The outer end of a valve's air cylinder needs a removable cover, which is also the piston's stop. The cylinder's rim is the datum.
- Cylinder: 70 mm outside, with a 56.4 mm mouth and six M3 threads on a 62 mm circle.
- Seal: an O-ring of 53 x 1.5 mm in the mouth.
- The piston's boss, 43.8 mm across, must stop level with the rim. A nut, 15 mm across its corners, and the shaft's end stand up to 5.4 mm beyond it.
- A ring magnet, 54 mm outside, travels with the piston and comes to 5.6 mm below the rim. A reed switch outside the cylinder reads it, so nothing near it may be magnetic.
- Air at up to 7 bar, room air outside, about 65 °C during bake-out.
- The cover may stand up to 8.5 mm beyond the rim.
- 400 a year.

The cover closes the cylinder against 7 bar and stops the piston at an exact place. I turn it from 6061 aluminium, which is light and leaves the magnet's field alone, and anodise it.

A disc of 70 x 8.5 mm lies on the rim, so its inner face is the piston's stop. A well in the centre, 18 mm wide and 6.5 mm deep, swallows nut and shaft end with 1.1 mm to spare, and leaves 2 mm of metal outside.

A spigot of 56.3 mm centres the cover in the mouth. It is hollowed to 46 mm so that the piston's boss can pass inside, and its 5 mm length stops 0.6 mm short of the magnet. The O-ring's groove has a 54 mm floor. That leaves 1.2 mm for the 1.5 mm cord, a squeeze of 20%.

Air on the 56.4 mm mouth pushes with 2,498 x 0.7 = 1,750 N, or about 290 N for each M3 screw. The heads are sunk 3.5 mm, below the outer face.

The model, in CadQuery:

```python
"""Cover."""

import cadquery as cq

CYLINDER_D = 70
COVER_T = 8.5
COVER_CHAMFER = 0.8
MOUTH_D = 56.4
COVER_CIRCLE, COVER_SCREWS, COVER_SINK, COVER_SPIGOT, COVER_RECESS, NUT_WELL = 62, 6, 3.5, 5, 46, (18, 6.5)
COVER_GROOVE = (-3.2, 2, 54)
SLIP = 0.1
SCREW = {3: (5.5, 2.5, 3.4), 4: (7, 3, 4.5)}


def groove_ring(start, width, floor, mouth):
    return cq.Workplane("XY", origin=(0, 0, start)).circle(mouth / 2).circle(floor / 2).extrude(width)


spigot = cq.Workplane("XY").circle((MOUTH_D - SLIP) / 2).circle(COVER_RECESS / 2).extrude(-COVER_SPIGOT)
nut_well = cq.Workplane("XY").circle(NUT_WELL[0] / 2).extrude(NUT_WELL[1])

cover = (
    cq.Workplane("XY")
    .circle(CYLINDER_D / 2)
    .extrude(COVER_T)
    .faces(">Z")
    .edges()
    .chamfer(COVER_CHAMFER)
    .union(spigot)
    .cut(nut_well)
    .cut(groove_ring(*COVER_GROOVE, MOUTH_D))
    .copyWorkplane(cq.Workplane("XY", origin=(0, 0, COVER_T)))
    .polarArray(COVER_CIRCLE / 2, 0, 360, COVER_SCREWS)
    .cboreHole(SCREW[3][2], 6, COVER_SINK)
)

result = cover
```
